A robot's welding torch sits on a spring-loaded plunger that tips when knocked. This is the housing around spring and plunger. Datum: robot flange face, Z toward the torch; mm. Behind it is an adapter ending at Z 9: 62 across, 16 pilot bore 2.5 deep, 5 dowel at (0, 15.75), and M4 threads on a 45 circle at 90°, 210° and 330°, whose long screws pass through from the front. The spring, 36 outside, stands at Z 13 and pushes 590 N. The plunger's plate, 48 across, fills Z 54 to 62.7 and must tip; three 7.2 notches in its edge let the long screws pass. A cap closes the front at Z 66, with a 51.85 spigot and three M4 screws at radius 33, same angles. An M6 switch stands on the axis; its lead passes under the spring at 45° to an M8 socket at Z 44. Knocks reach 11.5 N m. 800 yearly.

The housing must hold 590 N of spring force, line up adapter and cap, and stay light at the end of the arm. It is turned from 6061-T6 bar, with lugs and ribs milled, and chrome plated.

A 52 mm bore gives the 48 mm plate 2 mm all round to tip in, and fits the cap's spigot. With 60 mm outside, the wall is 4 mm. The floor is 6 mm, or 4 mm under the spring, where a recess centres it. It can be thin because the adapter backs it.

A 2 mm spigot and a reamed dowel hole locate the body on the adapter. The long screws pass inside the bore, so they need no flange outside.

Three lugs, 14 mm tall, take the cap's screws; each holds 590 / 3 = 197 N of spring until the long screws share it. A 14 mm hole in the floor lets the switch's lead duck under the spring. Four ribs run along the rear to Z 25.

The model, in CadQuery:

```python
"""Sensor body."""

import math
import cadquery as cq

lead = 0.5  # lead-in chamfers
slip = 0.03  # comes off a pilot or shaft that slides into its bore
clear = {3: 3.4, 4: 4.5, 5: 5.5, 6: 6.6, 8: 9, 10: 12}


def above(z):
    return cq.Workplane("XY", origin=(0, 0, z))


def polar(r, angle):
    return r * math.cos(math.radians(angle)), r * math.sin(math.radians(angle))


def ring(d, count, start=0):
    return [polar(d / 2, start + 360 * k / count) for k in range(count)]


iso_circle = 31.5
iso_pin = 5
pin_spot = [(0, iso_circle / 2)]
adapter_h = 9
sensor_pilot = 16
sensor_d, sensor_end, sensor_bore, sensor_floor = 60, 66, 52, 15
sensor_spots = ring(45, 3, 90)
rib_d, rib_end, rib_width, rib_angles = 66, 25, 13, range(45, 360, 90)
lug_r, lug_d, lug_from, lug_angles = 33, 9, 52, (90, 210, 330)
lug_spots = [polar(lug_r, angle) for angle in lug_angles]
cap_thread = 4
spring_d = 36
spring_z = sensor_floor - 2
switch_thread = 6
socket_thread = 8
socket_angle = 45
socket_z = 44
lead_way, lead_way_d = 16, 14  # takes the switch's lead under the spring
body_pilot = sensor_pilot - 2 * slip


def lobed(z, height, angles, reach, width, d=sensor_d, corner=3.2):
    """The sensor's round with lobes that stand out of it."""
    plane = above(z).transformed(rotate=(0, 0, angles[0]))
    lobes = (
        plane.polarArray(reach - 6, 0, 360, len(angles))
        .slot2D(12 + width, width)
        .extrude(height)
    )
    return (
        plane.circle(d / 2)
        .extrude(height)
        .union(lobes)
        .edges("|Z")
        .filter(lambda e: abs(math.hypot(e.Center().x, e.Center().y) - d / 2) < 1e-4)
        .fillet(corner)
    )


pilot = (
    above(adapter_h - 2)
    .circle(body_pilot / 2)
    .extrude(2)
    .faces("<Z")
    .edges()
    .chamfer(lead)
)

# four ribs
rib_round = (
    above(adapter_h)
    .circle(rib_d / 2)
    .extrude(rib_end - adapter_h)
    .faces("<Z")
    .edges()
    .chamfer(lead)
)
ribs = lobed(
    adapter_h, rib_end - adapter_h, rib_angles, rib_d / 2, rib_width, sensor_d + 1
).intersect(rib_round)

# three lugs
lugs = lobed(lug_from, sensor_end - lug_from, lug_angles, lug_r, lug_d)

body = (
    above(rib_end)
    .circle(sensor_d / 2)
    .extrude(lug_from - rib_end)
    .union(ribs)
    .union(lugs)
    .union(pilot)
)

# bore, with the spring's seat in its floor
body = (
    body.cut(above(sensor_floor).circle(sensor_bore / 2).extrude(sensor_end - sensor_floor))
    .edges(cq.selectors.NearestToPointSelector((0, 0, sensor_end)))
    .chamfer(lead)
    .cut(above(spring_z).circle((spring_d + 0.6) / 2).extrude(sensor_floor - spring_z))
)

# cap screws
body = body.cut(
    above(lug_from).pushPoints(lug_spots).circle(cap_thread / 2).extrude(sensor_end - lug_from)
)

# adapter screws
body = body.cut(
    above(adapter_h)
    .pushPoints(sensor_spots)
    .circle(clear[4] / 2)
    .extrude(sensor_floor - adapter_h + 1)
)

# pin hole
body = body.cut(
    above(adapter_h)
    .pushPoints(pin_spot)
    .circle(iso_pin / 2)
    .extrude(sensor_floor - adapter_h + 1.5)
)

# way for the lead
body = body.cut(
    above(adapter_h)
    .pushPoints([polar(lead_way, socket_angle)])
    .circle(lead_way_d / 2)
    .extrude(sensor_floor - adapter_h)
)

# switch
body = body.cut(
    above(adapter_h - 2).circle(switch_thread / 2).extrude(sensor_floor - adapter_h + 2)
)

# socket
socket_plane = cq.Plane(
    origin=(0, 0, socket_z),
    xDir=(*polar(1, socket_angle + 90), 0),
    normal=(*polar(1, socket_angle), 0),
)
body = body.cut(
    cq.Workplane(socket_plane).circle(socket_thread / 2).extrude(sensor_d / 2 + 1)
)

result = body
```
